On a driverless vehicle a small gearmotor shifts the automatic gearbox through a rod. This crank turns the motor's rotation into the rod's pull.

- Motor shaft: 12 mm (11.97), its last 12 mm free for the crank. It may be drilled to suit.
- Rod pin: a shoulder screw with an M6 thread 11 mm long, parallel to the shaft and 35 mm from it.
- Swing: 126°.
- Torque: 12 N m in use, 30 N m if the motor stalls.
- The crank must not slip on the shaft, as the motor's angle sets how far the rod moves.
- Water and dust under the body; 150 a year.

A flat arm does the job, laser-cut from 12 mm S235. That thickness uses the whole free length of the shaft and holds all 11 mm of the screw's thread.

The outline is two round ends joined by tangents, 16 mm in radius at the shaft and 11 mm at the pin. The shaft's bore is reamed to 12 mm, as a laser-cut hole would leave play. The pin's hole is tapped M6.

A set screw could creep round the shaft, so a 4 mm spring pin goes across hub and shaft. A stalled motor puts 30 N m / 12 mm = 2.5 kN on each of its two shear planes, and such a pin bears about 5.6. Its hole runs through the middle of the thickness and leaves 4 mm of steel on each side.

Zinc plating, with the fits masked, keeps off rust.

CAD program (build123d, mm):

```python
"""Selector crank."""

import math
from build123d import *

CUT = Mode.SUBTRACT
UP = (0, 0, 1)
AFT = (1, 0, 0)
RIGHT = (0, 1, 0)


def sin(degrees):
    return math.sin(math.radians(degrees))


def cos(degrees):
    return math.cos(math.radians(degrees))


def pair(half):
    return -half, half


def link_outline(a, radius_a, b, radius_b):
    """Two round ends and the tangents between them."""
    heading = math.degrees(math.atan2(b[1] - a[1], b[0] - a[0]))
    spread = math.degrees(math.acos((radius_a - radius_b) / math.dist(a, b)))
    on_a, on_b = ([(c[0] + r * cos(heading + t), c[1] + r * sin(heading + t)) for t in (spread, tip, -spread)] for c, r, tip in ((a, radius_a, 180), (b, radius_b, 0)))
    with BuildSketch(mode=Mode.PRIVATE) as sketch:
        with BuildLine():
            ThreePointArc(*on_a)
            ThreePointArc(*on_b)
            Line(on_a[0], on_b[0])
            Line(on_a[2], on_b[2])
        make_face()
    return sketch.face()


def prism(sketch, axis, span, mode=Mode.ADD):
    """Extrudes a sketch over a span of x (sketch in y, z), y (sketch in x, z) or z (sketch in x, y)."""
    plane, way = {"x": (Plane.YZ, AFT), "y": (Plane.XZ, RIGHT), "z": (Plane.XY, UP)}[axis]
    extrude(Pos(Vector(way) * span[0]) * (plane * sketch), span[1] - span[0], dir=way, mode=mode)


def rods(spots, axis, span, diameter, mode=Mode.ADD):
    """A pattern of cylinders along an axis; spots are given as for prism."""
    places = [{"x": Pos(sum(span) / 2, u, v) * Rot(Y=90), "y": Pos(u, sum(span) / 2, v) * Rot(X=90), "z": Pos(u, v, sum(span) / 2)}[axis] for u, v in spots]
    with Locations(*places):
        Cylinder(diameter / 2, abs(span[1] - span[0]), mode=mode)


def holes(spots, axis, span, diameter):
    rods(spots, axis, span, diameter, CUT)


SELECTOR_Y = (270, 282)
CROSS_PIN_D = 4
CRANK = 35
SELECTOR_T = SELECTOR_Y[1] - SELECTOR_Y[0]
SELECTOR_HUB = 16
SELECTOR_BORE = 12
length = CRANK

with BuildPart() as part:
    prism(link_outline((0, 0), SELECTOR_HUB, (length, 0), 11), "y", (0, SELECTOR_T))
    holes([(0, 0)], "y", (0, SELECTOR_T), SELECTOR_BORE)
    holes([(length, 0)], "y", (0, SELECTOR_T), 6)
    holes([(0, SELECTOR_T / 2)], "z", pair(SELECTOR_HUB + 1), CROSS_PIN_D)

result = part.part
```
